- Safety strut: two of them hold up a vehicle's lifting deck while someone works beneath it.
- Datum: the axis of its 16 mm hinge pin; mm.
- Stowed, it points forward and lies on a foot whose top is 25 below the axis, from 180 to 280 ahead.
- By hand it swings up and just past upright, and must then stay there by itself, with the vehicle up to 3° off level. A cross tube's front face, 60 behind the axis and from 25 below to 25 above it, can stop it.
- The deck's underside, a 20 mm plate edge above the prop, is 523 above the axis when fully raised. It is then lowered until it rests on the props.
- Width free beside the hinge: 23.
- Load: 12.9 kN on the pair, at worst all on one.
- Mud and rain; used a few times a year.
- 60 a year.

The prop must not fold under load, so it goes past centre and leans on a stop. A horn, 30 wide at its tip and 92 above the axis, swings round and lands on top of the 50 mm square cross tube at 95°. The deck's weight then presses it harder onto the tube.

A plain heel, 59.5 above the axis and halted by the tube's front face at 92°, would be unsafe. It would touch the tube only 14 above the axis. A tube welded 1 mm nearer would halt the prop at 88°, where it can fold; one 1 mm farther would let it lean to 97°, where the full load would drive the heel at the tube with about 70 kN. Even at 92° the prop would drop forward by itself when the vehicle stands 3° nose-down.

The horn's landing edge runs from 30 ahead of the axis at its root to 33 at its tip. It lands at least 60 behind the axis, where 1 mm shifts the angle by less than 1°. The deck then rests 31 behind the axis, so the full load presses the horn down with at most 12.9 x 31 / 60 = 6.7 kN. The prop's centre of mass is more than 6° past upright, so it stays up at 3° nose-down.

The heel behind the horn is only 55 above the axis, and stays over 2 clear of the tube's front face. The lowered deck clears the horn by 30.

It is 510 long. The raised deck clears it by about 13 as it swings, and then comes down onto its end.

I cut it from 15 mm S355 plate, which fits the 23 beside the hinge. It tapers from 50 wide to 28 at the tip. Even if it were 28 wide all along, it would buckle at π² x 210,000 x 7,875 / 510² = 63 kN, almost five times the full load on one prop.

The lower edge is straight for the first 300, so that the stowed prop lies flat on the foot. After laser cutting, the pin's hole is drilled to 16.25 for an easy swing by hand.

CAD program (OpenSCAD, mm):

```openscad
// Prop, drawn as stowed about its pin's axis: -x points forward and y up. Swung up past centre, its horn lands on top of the cross tube, and the deck is let down onto its end.

$fn = 96;

LINK_PIN_D = 16;
TUBE = 50;
PROP_L = 510;
PROP_HEEL = 55;  // clears the tube's front face
PROP_HORN = 92;
PROP_HOLE = LINK_PIN_D + 0.25;
LUG_T = 15;
eps = 0.01;

half = TUBE / 2;
// The horn's rear edge leans forward, to lie along the tube's top at 95 degrees
rim = [
    [0, PROP_HEEL], [-30, PROP_HEEL], [-33, PROP_HORN], [-63, PROP_HORN],
    [-63, half], [-PROP_L, 14], [-PROP_L, -14], [-300, -half]
];

function polar(radius, angle) = radius * [cos(angle), sin(angle)];

function bearing_of(p) = atan2(p[1], p[0]);

// A lug: anticlockwise through the points, then round the eye at the origin and back.
module eyed(points, radius) {
    first = points[0];
    last = points[len(points) - 1];
    start = bearing_of(last) + acos(radius / norm(last));
    end = bearing_of(first) - acos(radius / norm(first));
    sweep = (end - start + 360) % 360;
    steps = ceil($fn * sweep / 360);
    polygon(concat(points, [for (i = [0:steps]) polar(radius, start + sweep * i / steps)]));
}

difference() {
    linear_extrude(LUG_T) eyed(rim, half);
    translate([0, 0, -eps]) cylinder(d = PROP_HOLE, h = LUG_T + 2 * eps);
}
```
